Above the steering motor of a small outdoor vehicle, the plastic body has an opening between two upright frame plates. Wheels throw water and grit up into it, and electronics lie above. Design the barrier.

- The frame plates are aluminium 6061-T6, 152 mm wide at this height, with their facing sides 133.2 mm apart.
- Each has a solid strip between 347 and 364 mm above the ground to attach to; there are windows above and below.
- The steering motor's sensor ends at 336 mm.
- Two leads, 6 and 4 mm thick, must pass 10 mm left of the middle and 44 mm behind it, without chafing or letting spray in.
- The body is lowered over the barrier, and its opening is only 160 mm wide in front and behind, so nothing may reach more than 78 mm from the middle.
- Between these ends, over a length of 72 mm, the opening widens to 362 mm, to pass a spring damper on each side. The electronics above are sealed to IP65.
- 100 a year.

This barrier carries no load beyond spray and grit, so a flat plate is enough. It is laser-cut from 6061-T6, 152 × 133.2 mm, to fill the space between the frame plates and end flush with their side edges. It can then be welded to the solid strips and anodised with the frame.

At 3.04 mm the sheet is thick enough to weld to heavier plates without burning through, and it suits the groove of a common rubber grommet.

One 22 mm hole, 10 mm to the side and 44 mm back from the middle, takes that grommet. Both leads share it, so only one gap is left to fill with sealant. A folded rim would add stiffness that two welded edges already give.

The plate shuts only the middle of the opening. On each side, from its edge to 181 mm from the middle, the opening stays free for the spring damper, and spray and grit still come up there. The electronics' own IP65 seals must keep that out, so nothing unsealed may be fitted above.

The part in OpenSCAD (millimetres):

```openscad
// Front splash plate. Shuts the middle of the body's opening, between the frame plates (bulkheads); the steering's leads pass in a grommet.
//
// The origin is in the middle of the underside, 352 above the ground; x points to the left, y rearward and z up.

$fn = 96;

MEDIUM = 3.04;
BULKHEAD_GAP = 133.2;
BULKHEAD_HALF = 76;
SPLASH_LEADS = [10, 44];
SPLASH_GROMMET = [22, MEDIUM, 13];

module blank() {
    difference() {
        square([2 * BULKHEAD_HALF, BULKHEAD_GAP], center = true);
        translate(SPLASH_LEADS)
            circle(d = SPLASH_GROMMET[0]);
    }
}

linear_extrude(MEDIUM)
    blank();
```
